A grinder's index table swings through 240° and back. This part stops it if the drive overruns, and carries the brake caliper that holds it during grinding.

Radii are from the table's axis, angles from the part's middle, heights from the underside of the base's ring boss.

- Boss: radius 280 to 318, with M10 threads on radius 299 at -45°, 0° and 45°.
- Brake disc: radius 200, from 0 to -9.53. A dog on it, 8° wide, reaches radius 270. Its middle rests at +60° and -60° at the ends of travel.
- Contact must come 2° beyond each end.
- Caliper bracket: seat at -12.7, two M10 screws from below, 258 out and 40 apart. The caliper's floating body reaches radius 234.
- Brake torque: 325 N m, from pads on radius 186. Drive torque at the stop: 258 N m.
- Overrun at 120°/s brings an estimated ½ x 36 kg m² x 2.1² = 80 J.
- 30 a year, used dry.

One flat plate can do both jobs, because caliper and stop belong at the same height beside the disc.

The angles follow from the travel: 60° less 4° for half the dog and 2° of overrun leaves 54°. The plate is thus a sector of 108°, and its two straight ends are the stops.

Its inner radius is 236. That clears the caliper's corners by 2 and lets the dog overlap it by 34. The drive's 258 N m press there with 258 / 0.253 = 1,020 N, or about 3 MPa on the contact face. The blow of a full-speed overrun is still to be tested.

S235 of 12.7 puts the caliper's seat at the right height and gives its M10 screws eight turns of thread. The brake's 325 N m act at its pads, on radius 186, and load the three fixing screws with 325 / 0.186 = 1,750 N in all. The outline is laser-cut, the caliper's holes are tapped and the plate is zinc-plated.

CAD program (build123d, mm):

```python
"""Stop plate. The origin is on the table's axis, 140 above the underside of the ring boss; the part's middle lies at 180 degrees, along -x."""

import math
from collections import namedtuple
from build123d import *

ADD, CUT = Mode.ADD, Mode.SUBTRACT
RIGHT = (1, 0, 0)
BACK = (0, 1, 0)
UP = (0, 0, 1)
DOWN = (0, 0, -1)
HERE = Location()
G_EIGHTH, G_QUARTER, G_HALF = 9.73, 13.16, 20.96  # pipe threads, ISO 228
PITCH = {3: 0.5, 4: 0.7, 5: 0.8, 6: 1, 8: 1.25, 10: 1.5, 12: 1.75, 16: 2, 20: 2.5, 24: 3, G_EIGHTH: 0.907, G_QUARTER: 1.337, G_HALF: 1.814}
CLEAR = {3: 3.4, 4: 4.5, 5: 5.5, 6: 6.6, 8: 9, 10: 11, 12: 13.5, 16: 17.5}
HEAD = {3: 5.5, 4: 7, 5: 8.5, 6: 10, 8: 13, 10: 16, 12: 18, 16: 24}
Screws = namedtuple("Screws", "kind d length seats")


def frame(origin, z=UP, x=None):
    """A place at origin whose z and x point these ways."""
    return Location(Plane(origin, x_dir=x or (BACK if abs(z[0]) > 0.5 else RIGHT), z_dir=z))


def places(at):
    """One place or point, or a list of them, as a list of places."""
    return [p if isinstance(p, Location) else Location(p) for p in (at if isinstance(at, list) else [at])]


def each(outer, inner):
    return [a * b for a in places(outer) for b in places(inner)]


def pm(size, middle=0):
    return (middle - size, middle + size)


def polar(r, angle, z=0):
    return (r * math.cos(math.radians(angle)), r * math.sin(math.radians(angle)), z)


def grid(xs, ys, zs=0):
    xs, ys, zs = (v if isinstance(v, (tuple, list, range)) else [v] for v in (xs, ys, zs))
    return [(x, y, z) for x in xs for y in ys for z in zs]


def row(count, pitch, middle=0):
    return [middle + (k - (count - 1) / 2) * pitch for k in range(count)]


def outline(points):
    """A face through corners (u, v) or (u, v, radius)."""
    corners, edges = [], []
    for before, corner, after in zip(points[-1:] + points[:-1], points, points[1:] + points[:1]):
        at, r = Vector(corner[:2]), corner[2] if len(corner) > 2 else 0
        a, b = (Vector(before[:2]) - at).normalized(), (Vector(after[:2]) - at).normalized()
        half = math.radians(a.get_angle(b)) / 2
        corners.append([at + a * (r / math.tan(half)), at + (a + b).normalized() * (r / math.sin(half) - r), at + b * (r / math.tan(half))] if r else [at])
    for corner, after in zip(corners, corners[1:] + corners[:1]):
        if len(corner) == 3:
            edges.append(Edge.make_three_point_arc(*corner))
        if (after[0] - corner[-1]).length > 1e-6:
            edges.append(Edge.make_line(corner[-1], after[0]))
    return Face(Wire(edges))


def prism(points, span, axis="z", at=HERE, mode=ADD):
    """Extrudes an outline over span: points are (x, y) along z, (y, z) along x, (x, z) along y."""
    plane, way = {"z": (Plane.XY, 1), "x": (Plane.YZ, 1), "y": (Plane.XZ, -1)}[axis]
    for place in places(at):
        start = Plane(place * plane.offset(way * span[0]).location)
        with BuildSketch(start) as section:
            add(outline(points))
        extrude(section.sketch, amount=way * (span[1] - span[0]), dir=start.z_dir, mode=mode)


def disc(d, z0, z1, at=HERE, mode=ADD):
    with Locations(*each(at, (0, 0, (z0 + z1) / 2))):
        Cylinder(d / 2, abs(z1 - z0), mode=mode)


def bore(d, z0, z1, at=HERE):
    disc(d, z0, z1, at, CUT)


def turned(points, at=HERE, mode=ADD):
    """Revolves corners (diameter, z) or (diameter, z, radius) about z."""
    for place in places(at):
        with BuildSketch(Plane(place * Plane.XZ.location)) as section:
            add(outline([(p[0] / 2, *p[1:]) for p in points]))
        revolve(section.sketch, Axis.Z.located(place), mode=mode)


def sleeve(outer, inner, z0, z1, at=HERE, mode=ADD):
    turned([(inner, z0), (outer, z0), (outer, z1), (inner, z1)], at, mode)


def screws(d, length, points, way=UP, kind="Cap"):
    """A set of screws whose heads bear at these points and look this way."""
    return Screws(kind, d, length, [frame(p, way) for p in points])


def holes(joint, at=HERE, sunk=0):
    """Clearance holes for a set of screws, counterbored over the heads by sunk."""
    bore(CLEAR[joint.d], -joint.length, 0, each(at, joint.seats))
    if sunk:
        bore(HEAD[joint.d] + (1 if joint.d < 8 else 2), 0, sunk, each(at, joint.seats))


def taps(joint, at=HERE):
    """Tapped holes for a set of screws, four pitches deeper than their tips."""
    bore(joint.d, -joint.length - 4 * PITCH[joint.d], 0, each(at, joint.seats))


INDEX_END = -140
BRAKE_R = 200
DOG = (270, 8)
OVERRUN = 2
STOP_T = 12.7
INDEX_TRAVEL = 240
STOP_SCREWS = screws(10, 30, [polar(299, a, INDEX_END - STOP_T) for a in row(3, 45, 180)], DOWN)
AT_CLAMP = Rot(0, 0, 180) * Pos(BRAKE_R, 0, INDEX_END)
CLAMP_SEAT = -STOP_T - 18
CLAMP_SCREWS = screws(10, 30, grid(58, pm(20), CLAMP_SEAT), DOWN)

half, span = (360 - INDEX_TRAVEL - DOG[1]) / 2 - OVERRUN, (INDEX_END - STOP_T, INDEX_END)
with BuildPart() as p:
    sleeve(640, 2 * BRAKE_R + 72, *span)
    prism([(0, 0), *[polar(500, a)[:2] for a in row(3, half, 180)]], span, mode=Mode.INTERSECT)
    holes(STOP_SCREWS)
    taps(CLAMP_SCREWS, AT_CLAMP)

result = p.part
```
